- Holds the gearmotor that turns a crawler's lift screw. The screw has its own thrust bearing, so the motor gives torque only.
- Datum: middle of the motor's face; y backward, toward the motor; z up.
- Motor: 28 mm diameter, 200 g, centring boss 16 x 2, four M3 threads on a 22 mm circle, on the diagonals.
- It stands in a dry room in an aluminium housing: side walls at x ±14.5, roof at z 14.5, front wall at y -12.5 with 5.5 mm corners.
- The floor, at z -16, is the deck, with 3.4 mm holes at x ±8.5, y -8.5, reached only from below.
- A lock nut, 18.5 mm over its corners, turns on the axis in front of y -9.
- Torque up to 1.3 N m, either way.
- 60 a year.

Only torque has to be held, and the room's own walls can do that. The plate is 28.9 mm wide in a 29 mm room and reaches to 0.05 mm under the roof, so it also centres the motor on the screw without dowels. At 1.3 N m its edges press on the walls with about 45 N.

It is an L, milled from 6061: a 4 mm plate across the motor's face and a 5 mm foot running forward under the screw. The foot's top is at z -11, which clears the lock nut's corners by nearly 2 mm. Its front corners are rounded by 5.5 mm to match the room.

The deck screws come from below, so the foot itself has two M3 threads, 5 mm long, and no loose nuts are needed in a closed room. A 16.1 mm hole centres the motor's boss, and four 3.4 mm holes take its screws from the front.

CAD program (CadQuery, mm):

```python
"""Lift bracket. Carries the lift motor. The walls and roof of the housing's room locate it, and the deck's screws hold it; origin in the middle of the motor's face"""

import cadquery as cq

CLEAR = {2: 2.4, 2.5: 2.9, 3: 3.4, 4: 4.5, 5: 5.5, 6: 6.6}
LIFT_MOTOR = dict(d=28, gear=33, can=38, encoder=7, shaft=(6, 16, 5.5), boss=(16, 2), holes=(22, 3, 4))
SEAT_FLOOR = 37
SCREW_Z = 53
ROOM_HALF = 14.5
ROOM_FRONT = 265.5
FOOT_SCREWS = [(-8.5, 269.5), (8.5, 269.5)]
LIFT_MOTOR_Y, LIFT_PLATE_T, LIFT_FOOT_T = 278, 4, 5

half, floor = ROOM_HALF - 0.05, SEAT_FLOOR - SCREW_Z
front = ROOM_FRONT + 0.05 - LIFT_MOTOR_Y
circle, _, count = LIFT_MOTOR["holes"]

plate = (
    cq.Workplane("XZ")
    .center(0, (floor + half) / 2)
    .rect(2 * half, half - floor)
    .extrude(LIFT_PLATE_T)
    .faces(">Y")
    .workplane(origin=(0, 0, 0))
    .hole(LIFT_MOTOR["boss"][0] + 0.1)
    .faces(">Y")
    .edges("%CIRCLE")
    .chamfer(0.3)
    .faces(">Y")
    .workplane(origin=(0, 0, 0))
    .polarArray(circle / 2, 45, 360, count)
    .hole(CLEAR[3])
)

foot = (
    cq.Workplane("XY", origin=(0, front / 2, floor))
    .rect(2 * half, -front)
    .extrude(LIFT_FOOT_T)
    .edges("|Z and <Y")
    .fillet(5.5)
    .faces(">Z")
    .workplane(origin=(0, 0, 0))
    .pushPoints([(x, y - LIFT_MOTOR_Y) for x, y in FOOT_SCREWS])
    .hole(3)
)

result = plate.union(foot)
```
